Four of these hold a drone's plastic canopy to its frame, and the canopy must come off from outside with a single key. Each stands on a flat plate under an M5 bolt whose axis is 29.8 mm inside the canopy's inner face, measured at the plate; from there the canopy's wall leans inward by 5°, and an M4 screw comes through it 14 mm up the slope. The canopy weighs about 0.5 kg, so a 4 g landing puts some 5 N on each bracket, in a place that spray can reach. Yearly need: 1,200.

Two flat faces at a fixed angle call for one strip with one bend. I cut it by laser from 1.52 mm 5052-H32 sheet, which folds without cracking at a 1.6 mm inside radius and resists the spray.

- **Angle:** the upright leans 5° over the foot, so it lies flat on the canopy's wall and the screw doesn't pull the plastic out of shape.
- **Foot:** a 5.5 mm hole 29.8 mm from the corner, with the foot's end 8 mm beyond the hole's centre.
- **Upright:** 22 mm tall, with a 5.4 mm hole 14 mm up for a self-clinching M4 nut. The nut stays in the bracket, so the canopy's screw needs no second tool.
- **Width:** 16 mm. At the bolt hole, 5 N × 29.8 mm on the remaining 10.5 mm gives 37 MPa, against a yield of 193.

The model, in CadQuery:

```python
"""Canopy bracket. Its foot lies on z = 0, and its upright leans in from x = 0 as the canopy's wall does."""

import math
import cadquery as cq

SIDES = (1, -1)
CLEAR = {3: 3.4, 4: 4.5, 5: 5.5, 6: 6.6, 8: 8.4}
ARM_Z = 398
FRONT_ROTOR = (533, -545)
FRONT_HEADING = -35
FRONT_REACH = 449
PLATE_T = 2.28
FRAME_GAP = 47.625
ROOF_Z = ARM_Z + FRAME_GAP / 2
DECK_Z = ROOF_Z + PLATE_T
SADDLE_BOLTS = (36, 50)
FRONT_SADDLE_X = -56  # from the fold
SHEET_T, SHEET_R = 1.52, 1.6
CANOPY_WALL = 2.2
CANOPY_DRAFT = 5
CANOPY_Z = 364
CANOPY_PLAN = [(0, -529), (62, -509), (133, -461), (158, -410), (185, -290), (187, -160)]
BRACKET_W, BRACKET_H, BRACKET_SCREW_H, BRACKET_TOE = 16, 22, 14, 8


def point(place, x=0, y=0, z=0):
    """Where a point of a placed piece lies."""
    return cq.Vector(*(place * cq.Location((x, y, z))).toTuple()[0])


def grid(across, along):
    """The corners of a centred rectangle."""
    return [(i * across / 2, j * along / 2) for i in SIDES for j in SIDES]


def facet(k, side, z, along=0.5, inside=True):
    """A place at height z on the canopy's flat wall k: x points outward and is level."""
    a, b = (cq.Vector(side * x, y, 0) for x, y in CANOPY_PLAN[k:k + 2])
    out = (b - a).normalized().cross(cq.Vector(0, 0, side))
    draft = math.radians(CANOPY_DRAFT)
    back = (z - CANOPY_Z) * math.tan(draft) + inside * CANOPY_WALL / math.cos(draft)
    return cq.Plane(a + (b - a) * along - out * back + cq.Vector(0, 0, z), out, cq.Vector(0, 0, 1))


saddle = cq.Location((*FRONT_ROTOR, ARM_Z), (0, 0, 1), FRONT_HEADING) * cq.Location((FRONT_SADDLE_X - FRONT_REACH, 0, 0))
SADDLE_HOLES = [point(saddle, x, y) for x, y in grid(*SADDLE_BOLTS)]
BRACKET_BOLT = max(SADDLE_HOLES, key=lambda p: abs(p.x))  # the outermost bolt of each front arm's saddle holds a rear bracket
BRACKET_REACH = -facet(4, 1, DECK_Z).toLocalCoords(BRACKET_BOLT).x

BEND = SHEET_R + SHEET_T
CLINCH_SHANK = 5.4  # hole for a self-clinching M4 nut

lean = math.radians(CANOPY_DRAFT)
top = (-BRACKET_H * math.sin(lean), BRACKET_H * math.cos(lean))
toe = -BRACKET_REACH - BRACKET_TOE
inner_top = (top[0] - SHEET_T * math.cos(lean), top[1] - SHEET_T * math.sin(lean))
inner_corner = (-SHEET_T * (1 + math.sin(lean)) / math.cos(lean), SHEET_T)

bracket = (
    cq.Workplane("XZ")
    .polyline([(toe, 0), (0, 0), top, inner_top, inner_corner, (toe, SHEET_T)])
    .close()
    .extrude(BRACKET_W / 2, both=True)
)
bracket = bracket.edges("|Y").edges(cq.selectors.NearestToPointSelector((0, 0, 0))).fillet(BEND)
bracket = (
    bracket.edges("|Y")
    .edges(cq.selectors.NearestToPointSelector((inner_corner[0], 0, inner_corner[1])))
    .fillet(SHEET_R)
)

foot_hole = (
    cq.Workplane("XY", origin=(-BRACKET_REACH, 0, 0))
    .circle(CLEAR[5] / 2)
    .extrude(SHEET_T + 1, both=True)
)
screw_plane = cq.Plane(
    origin=(-BRACKET_SCREW_H * math.sin(lean), 0, BRACKET_SCREW_H * math.cos(lean)),
    xDir=(0, 1, 0),
    normal=(-math.cos(lean), 0, -math.sin(lean)),
)
screw_hole = cq.Workplane(screw_plane).circle(CLINCH_SHANK / 2).extrude(SHEET_T + 1, both=True)

result = bracket.cut(foot_hole).cut(screw_hole)
```
